- Job: hold a 31.8 mm handlebar in the seat of a bicycle stem, and come off forwards so that the bar can be changed with its grips on.
- Datum: the bar axis. The stem's seat ends 1.5 mm behind it.
- The stem has four M5 threaded holes, 16 mm each way along the bar and 20 mm above and below it. They run straight back.
- The screws have 8.5 mm heads on 8.8 mm spring washers. Each pulls about 5 kN.
- The bar's straight section is 50 mm wide.
- Worst loads: 1,840 N forward at the bar centre; also 130 N m of reversed moment that pulls one side forward and then the other, 100,000 times.
- Rain, sweat and road salt; low weight matters.
- 50,000 a year.

Each side's two screws pull 10 kN, against 130 / 0.032 = 4.1 kN from the reversed moment, so the clamping force sizes this part. It is forged in 6061-T6, then milled and anodised.

The shell is 4.6 mm thick round the bar and 43 mm wide, inside the straight section. Its back face stands 1.5 mm ahead of the bar axis. With the stem's seat, that leaves a 3 mm gap, so the screws load the bar and not the joint.

The ears are 9 mm thick and blend into the shell with 6 mm fillets. Each washer gets an 11 mm milled seat with a 1 mm corner radius, which leaves a 9 mm flat for the 8.8 mm washer. The thinnest metal between seat and bore is 2.4 mm.

An oval window, 23 by 21 mm at the bore, is forged in and saves about 5 g. Ears and window have 3 degrees of draft, so the die releases them.

The model, in FreeCAD:

```python
"""Faceplate."""

from math import radians, tan

import FreeCAD as App
import Part
from FreeCAD import Vector

DRAFT = 3  # on the forged walls
SLOPE = tan(radians(DRAFT))
BAR_D = 31.8  # oversize handlebar
SHORT = 1.5  # each seat is so much less than a half circle, so that the bolts squeeze the bar
BOLT_Y, BOLT_Z = 16, 20
SHELL_R, PLATE_W, PLATE_EDGE_R = 20.5, 43, 1.5
EAR_R, EAR_T, EAR_EDGE_R, EAR_FILLET = 5.3, 9, 1.5, 6
SEAT_D, SEAT_FILLET = 11, 1  # round each washer
WINDOW_W, WINDOW_H, WINDOW_CHAMFER = 23, 21, 2
CLAMP_CLEAR = 5.5
AXIS_Z = BOLT_Z + EAR_R
BOLTS = [(y, z) for z in (BOLT_Z, -BOLT_Z) for y in (-BOLT_Y, BOLT_Y)]


def bar_cylinder(radius):
    """A cylinder round the handlebar's axis."""
    cylinder = Part.makeCylinder(radius, 2 * PLATE_W)
    cylinder.Placement = App.Placement(
        Vector(-PLATE_W, 0, -SHORT), App.Rotation(Vector(0, 1, 0), 90)
    )
    return cylinder


def plate_blank():
    """The faceplate's outside, as forged; z points forward from its back face, x along the bar."""
    height = SHELL_R + 1
    top_w = PLATE_W - 2 * height * SLOPE
    outline = [(-PLATE_W / 2, 0), (PLATE_W / 2, 0), (top_w / 2, height), (-top_w / 2, height)]
    points = [Vector(x, -AXIS_Z, z - SHORT) for x, z in outline]
    shell = Part.Face(Part.makePolygon(points + points[:1])).extrude(Vector(0, 2 * AXIS_Z, 0))
    shell = shell.common(bar_cylinder(SHELL_R))
    shell = shell.makeFillet(
        PLATE_EDGE_R, [e for e in shell.Edges if isinstance(e.Curve, Part.Ellipse)]
    )

    ear_h = SHORT + EAR_T + 0.5
    ear = Part.makeCone(EAR_R, EAR_R - ear_h * SLOPE, ear_h)
    ear = ear.makeFillet(EAR_EDGE_R, [e for e in ear.Edges if e.BoundBox.ZMin > ear_h - 0.1])
    ears = [ear.translated(Vector(y, z, -SHORT)) for y, z in BOLTS]

    def joins_ear(edge):
        """Whether the edge is where an ear runs into the shell."""
        middle = edge.valueAt(edge.getParameterByLength(edge.Length / 2))
        if middle.z < 0.1 - SHORT:
            return False
        point = Part.Vertex(middle)
        return (
            point.distToShape(shell)[0] < 1e-3
            and min(point.distToShape(e)[0] for e in ears) < 1e-3
        )

    blank = shell.fuse(ears).removeSplitter()
    blank = blank.makeFillet(EAR_FILLET, [e for e in blank.Edges if joins_ear(e)])

    sections = []
    for z in (0, height):
        grow = (z - BAR_D / 2) * SLOPE
        ellipse = Part.Ellipse(Vector(0, 0, z - SHORT), WINDOW_W / 2 + grow, WINDOW_H / 2 + grow)
        sections.append(Part.Wire(ellipse.toShape()))
    window = Part.makeLoft(sections, True)

    blank = blank.cut(window)
    rim = App.BoundBox(
        -WINDOW_W / 2, -WINDOW_H / 2, EAR_T, WINDOW_W / 2, WINDOW_H / 2, SHELL_R
    )
    return blank.makeChamfer(
        WINDOW_CHAMFER, [e for e in blank.Edges if rim.isInside(e.CenterOfMass)]
    )


seat = Part.makeCylinder(SEAT_D / 2, SEAT_D, Vector(0, 0, EAR_T))
seat = seat.makeFillet(SEAT_FILLET, [e for e in seat.Edges if e.BoundBox.ZMax < EAR_T + 0.1])
seats = [seat.translated(Vector(y, z, 0)) for y, z in BOLTS]
holes = [Part.makeCylinder(CLAMP_CLEAR / 2, 2 * EAR_T, Vector(y, z, 0)) for y, z in BOLTS]

plate = (
    plate_blank()
    .cut(Part.makeBox(2 * PLATE_W, 2 * PLATE_W, 2 * SHORT, Vector(-PLATE_W, -PLATE_W, -2 * SHORT)))
    .cut(bar_cylinder(BAR_D / 2))
    .cut(seats)
    .cut(holes)
)

result = plate
Part.show(result)
```
